Four levers under one common bar switch the poles of a circuit breaker; design one of them. It swings from 48 degrees below forward to 32 above on a fixed 2 mm axle, between bosses 9.6 mm apart, and must close a front opening 8 mm wide whose wall lies 7.3 mm from the axis. With the lever pointing forward, a 1.4 mm steel link enters from the right, 3.8 mm from the axis and 83 degrees above forward, and ends 2 mm past the middle. The bar has a channel 2.46 mm high and 5.8 mm wide that ends 12.1 mm from the axis, with an eye of 2.5 by 1.1 mm in its lower side at 10.2 mm. On the left, a return spring's leg needs a push 4.8 mm straight behind the axis. The opening's lower edge stops the lever when off; when on, a rib does so, 2 mm behind the axis and 7 to 8.6 mm below. The hand puts 10 N on each lever at 13 mm, for 4,000 operations. Yearly need: 800,000.

This lever passes the hand's force to a steel link and closes the case's opening at every angle. Injection-moulded polyamide insulates the hand from the link and forms hub, peg and stops in one piece.

The drum, 14 mm across and 7.6 mm wide, fills the opening with 0.2 mm to spare at each side. Solid, it would sink as it cooled, so pockets 3 mm deep from both faces leave a 1.6 mm web. The drum stays solid round the link's 1.5 mm hole, so the wire bears over 5.8 mm.

The tenon for the bar is 5.6 mm wide and 2.4 mm thick. At its root the hand gives 10 N × 4.4 mm / 5.4 mm³ = 8 N/mm², which is little for polyamide. Its barb stands 0.35 mm proud, sloped outside so that the bar slides on and steep inside so that it stays.

The lever's lower flank lies flat on the opening's edge when off. A 2 mm thick heel meets the rib when on.

The model, in build123d:

```python
"""Handle. The lever points forward. The heel behind stops it when on; the peg takes the return spring."""

from math import cos, radians, sin, tan
from build123d import *

PITCH = 18
HALF = PITCH / 2
DRAFT = 0.5
PIN_D = 2
PIN_BOSS = 4.8
DRUM_R = 7
DRUM_HALF = 3.8
HUB_R = 2
OFF, SWING = -48, 80
CRANK_R, CRANK_ANGLE = 3.8, 35
TENON = (8.6, 12.1)
TENON_HALF = 1.2
TENON_X = 2.8
BARB = (9.7, 10.7)
BAR_HALF = 2.4
RETURN_WIRE = 0.4
RETURN_R = 2.5
PEG_REACH = 3.4
PEG_R = 0.75
FIT = 0.1
LINK_D = 1.4


def turn(point, angle, about=(0, 0)):
    """A point given from `about`, turned round it."""
    c, s = cos(radians(angle)), sin(radians(angle))
    return (about[0] + point[0] * c - point[1] * s, about[1] + point[0] * s + point[1] * c)


def box(u0, u1, z0, z1):
    return [(u0, z0), (u1, z0), (u1, z1), (u0, z1)]


def side(x=0, origin=(0, 0)):
    """The plane of the side outlines at x, for a piece whose origin is that point of the outline."""
    return Plane((x, origin[0], -origin[1]), x_dir=(0, -1, 0), z_dir=(-1, 0, 0))


def prism(outline, x0, x1, draft=DRAFT):
    """A side outline (points or a face) extruded from x0 to x1, narrowing by the draft."""
    wire = outline.outer_wire() if isinstance(outline, Face) else Wire.make_polygon(outline)
    end = wire.offset_2d(-abs(x1 - x0) * tan(radians(draft)), kind=Kind.INTERSECTION) if draft else wire
    return Solid.make_loft([side(x0) * wire, side(x1) * end], ruled=True)


def cone(centre, radius, x0, x1, draft=DRAFT):
    plane, height = Plane((x0, -centre[0], centre[1]), z_dir=(x1 - x0, 0, 0)), abs(x1 - x0)
    return Solid.make_cone(radius, radius - height * tan(radians(draft)), height, plane) if draft else Solid.make_cylinder(radius, height, plane)


def block(outline, x0, x1, mode=Mode.ADD, draft=DRAFT):
    add(prism(outline, x0, x1, draft), mode=mode)


def post(centre, radius, x0, x1, mode=Mode.ADD, draft=DRAFT):
    add(cone(centre, radius, x0, x1, draft), mode=mode)


def bore(centres, diameter, x0=-HALF, x1=HALF):
    add([cone(centre, diameter / 2, x0, x1, 0) for centre in centres], mode=Mode.SUBTRACT)


LEVER = [(6, -3), (TENON[0], -BAR_HALF), (TENON[0], BAR_HALF), (6, 3)]

with BuildPart() as part:
    for way in (-1, 1):
        post((0, 0), DRUM_R, 0, way * DRUM_HALF)
        block(LEVER, 0, way * DRUM_HALF)
        block(box(8, TENON[1], -TENON_HALF, TENON_HALF), 0, way * TENON_X, draft=0)
        block([(BARB[0], -1), (BARB[0], -TENON_HALF - 0.35), (BARB[0] + 0.3, -TENON_HALF - 0.35), (BARB[1], -TENON_HALF), (BARB[1], -1)], 0, way * 1.1, draft=0)
        block([turn(p, -OFF - SWING) for p in box(-4, -2, -8.2, -5)], 0, way * 3)
        with BuildSketch(mode=Mode.PRIVATE) as pocket:
            SlotArc(CenterArc((0, 0), 4.1, 236, 151, mode=Mode.PRIVATE), 3.2)
        block(pocket.face(), way * DRUM_HALF, way * 0.8, Mode.SUBTRACT, 0)
        post(turn((4.3, 0), 133), 1.5, way * DRUM_HALF, way * 0.8, Mode.SUBTRACT)
    post(turn((4.5, 0), 184), 1.1, DRUM_HALF, -2, Mode.SUBTRACT)
    post((0, 0), HUB_R, 0.2 - PIN_BOSS, PIN_BOSS - 0.2, draft=0)
    post(turn((-PEG_REACH, RETURN_R + RETURN_WIRE / 2 + PEG_R), -OFF), PEG_R, -DRUM_HALF, -5.7, draft=0)
    bore([(0, 0)], PIN_D + FIT)
    bore([turn((CRANK_R, 0), CRANK_ANGLE - OFF)], LINK_D + FIT)

result = part.part
```
